- Half of the wall round a robot's eight-sided turret; a second, equal half closes the ring.
- Datum: the turret's axis, x forward, heights from the ground. The outside passes (±420, 0), (±420, −90) and (±298, −300) mm.
- A floor plate fits inside at 515 to 521 mm. A lid lies on top at 780 mm; it carries instruments and is drawn down by tie rods.
- Long face: sensors can be fitted behind four openings of 84 × 32 mm, upright at x = ±170, height 661, and level at x = ±54, height 558. A beacon, if fitted, needs 226 × 36 mm at x = 0, height 755. An M5 earth screw sits at x = 275, height 577.
- Each slanted face takes a 32 mm sonar with four M4 screws on a 38 mm square, at height 748, 64 mm from the corner with the long face, measured along the slanted face.
- Each end face has a hatch of 168 × 164 mm centred at y = 0, height 606, with M4 screws at 148 × 146 mm.
- 20 a year.

Two equal halves meet in the middle of the end faces. There each hatch opening takes 124 mm out of the seam, so only 29 mm below it and 112 mm above are left to weld.

Each half is one piece of 3 mm 5052 aluminium, laser-cut flat with all its openings and then folded four times: about 30 and 60 degrees at each end. The folds stiffen the 265 mm high wall under the lid, and no corner needs a weld.

- **Hatches.** The opening is 128 × 124 mm, which leaves a 20 mm rim behind the hatch's edge. Each half carries two of the four screw points at each end, as 5.4 mm holes for M4 clinch nuts.
- **Earth screw.** A 6.4 mm hole takes an M5 clinch nut.
- **Sonars.** The screws pass through 4.5 mm clearance holes.
- **Openings.** Sensor and beacon openings have 2 mm corners; panes can be bonded behind them.

CAD program (CadQuery, mm):

```python
"""Turret wall."""

import cadquery as cq

CLEAR = {3: 3.4, 4: 4.5, 5: 5.5, 6: 6.6, 8: 9, 10: 11}  # ISO 273 medium
CLINCH = {3: (4.2, 6.3, 1.5), 4: (5.4, 7.9, 2), 5: (6.4, 8.7, 2)}  # self-clinching nut: hole, body, height
SKIN = 3
TURRET_Z = 515
TURRET_TOP = 785
TURRET_LID = 5
SIDE_X, SIDE_Y, END_X, END_Y = 298, 300, 420, 90
WINDOW, WINDOWS = (84, 32), [(-170, 661, 90), (170, 661, 90), (-54, 558, 0), (54, 558, 0)]  # x, z, turned
SLOT = (226, 36)
SLOT_Z = 755
SONAR_OFF, SONAR_Z, SONAR_D, SONAR_PITCH = 57, 748, 32, 38
HATCH, HATCH_Z, HATCH_PITCH, EARTH_AT = (168, 164, 2), 606, (148, 146), (275, 577)


def grid(dx, dy, x=0, y=0):
    return [(x + i * dx / 2, y + j * dy / 2) for i in (-1, 1) for j in (-1, 1)]


def rounded(width, height, radius):
    return cq.Sketch().rect(width, height).vertices().fillet(radius)


def drill(face, points, d):
    return cq.Workplane(face).pushPoints(points).circle(d / 2).extrude(-SKIN)


HALF_PLAN = [(-END_X, -END_Y), (-SIDE_X, -SIDE_Y), (SIDE_X, -SIDE_Y), (END_X, -END_Y)]
SIDE_FACE = cq.Plane.XZ(origin=(0, -SIDE_Y, 0))


def facet(side):
    """The slanted corner face at the turret's rear (-1) or front (1), with its origin at the sonar."""
    a, b = cq.Vector(side * END_X, -END_Y, SONAR_Z), cq.Vector(side * SIDE_X, -SIDE_Y, SONAR_Z)
    way = (b - a).normalized()
    return cq.Plane((a + b) * 0.5 + way * SONAR_OFF, way * -side, cq.Vector(way.y, -way.x, 0) * -side)


def end_face(side):
    return cq.Plane((side * END_X, 0, HATCH_Z), (0, side, 0), (side, 0, 0))


height = TURRET_TOP - TURRET_LID - TURRET_Z
inside = (
    cq.Workplane("XY", origin=(0, 0, TURRET_Z))
    .polyline([(-END_X, SKIN), *HALF_PLAN, (END_X, SKIN)])
    .close()
    .offset2D(-SKIN)
    .extrude(height)
    .edges("|Z and (not >Y)")
    .fillet(SKIN + 1)
)
wall = (
    cq.Workplane("XY", origin=(0, 0, TURRET_Z))
    .polyline([(-END_X, 0), *HALF_PLAN, (END_X, 0)])
    .close()
    .extrude(height)
    .edges("|Z and (not >Y)")
    .fillet(2 * SKIN + 1)
    .cut(inside)
)

window = rounded(*WINDOW, 2)
openings = [window.moved(cq.Location((x, z, 0), (0, 0, 1), turned)) for x, z, turned in WINDOWS]
openings.append(rounded(*SLOT, 2).moved(cq.Location((0, SLOT_Z, 0))))
for opening in openings:
    wall = wall.cut(cq.Workplane(SIDE_FACE).placeSketch(opening).extrude(-SKIN))
wall = wall.cut(drill(SIDE_FACE, [EARTH_AT], CLINCH[5][0]))

for side in (-1, 1):
    wall = (
        wall.cut(drill(facet(side), [(0, 0)], SONAR_D))
        .cut(drill(facet(side), grid(SONAR_PITCH, SONAR_PITCH), CLEAR[4]))
        .cut(cq.Workplane(end_face(side)).placeSketch(rounded(HATCH[0] - 40, HATCH[1] - 40, 8)).extrude(-SKIN))
        .cut(drill(end_face(side), grid(*HATCH_PITCH), CLINCH[4][0]))
    )

result = wall
```
